If the liquid pipe through an electrics bay leaks, the drips must end up behind the machine and never among the terminals. The pipe is 12 mm in diameter and screws into an acetal block, which has a round recess of 15.92 mm, 5 mm deep, about the joint. Measured from the recess's floor, the rear cover's outer face lies at 201.5 mm with a 17 mm hole, and a hose nipple begins at 205 mm. Any leak drains freely, so there is no pressure to hold; 150 machines a year are built.

The guard has to be closed at the block and open at the back. A plain piece of rigid PVC tube does both: 16 × 1.5 mm, sawn to 204 mm and deburred, with no other work.

It is nominally 0.08 mm larger than the recess, so it presses into the acetal. The press alone can't be trusted to hold and seal it: extruded tube varies by about 0.2 mm in diameter, which can leave it 0.12 mm loose, and both plastics relax with time. So the tube gets a thin bead of neutral silicone sealant round the outside of its end before it is pressed in. It needs no screw. Its 13 mm bore leaves 0.5 mm round the pipe as a drain.

The length comes from the back. At 204 mm the tube stands 2.5 mm proud of the cover, so drips fall outside and don't creep back through the hole. It stops 1 mm short of the hose nipple, and the leak leaves by that gap. In the cover's hole it has 0.5 mm of play all round, so the cover can be fitted over it.

The tube is of PVC because of the mains. The bay holds mains wiring and the tube can be touched at the back. The acetal and the play in the cover would leave an aluminium tube without an earth, so a loose live lead could make it live, and it would need an earth clamp and a lead of its own. PVC needs neither: its 1.5 mm wall insulates, and also keeps such a lead off the metal pipe inside.

The model, in FreeCAD:

```python
"""Hose duct, of rigid PVC, so that it needs no earth. Shuts the feed pipe and its inner joint off from the mains bay: a leak runs out behind the machine"""

import FreeCAD as App
import Part
from FreeCAD import Vector

DECK_REAR = 240
HOSE_DUCT_D, HOSE_DUCT_WALL, HOSE_DUCT_SEAT, HOSE_DUCT_END = 16, 1.5, 5, 439

d = HOSE_DUCT_D
bore = HOSE_DUCT_D - 2 * HOSE_DUCT_WALL
length = HOSE_DUCT_END - DECK_REAR + HOSE_DUCT_SEAT

result = Part.makeCylinder(d / 2, length).cut(Part.makeCylinder(bore / 2, length))
Part.show(result)
```
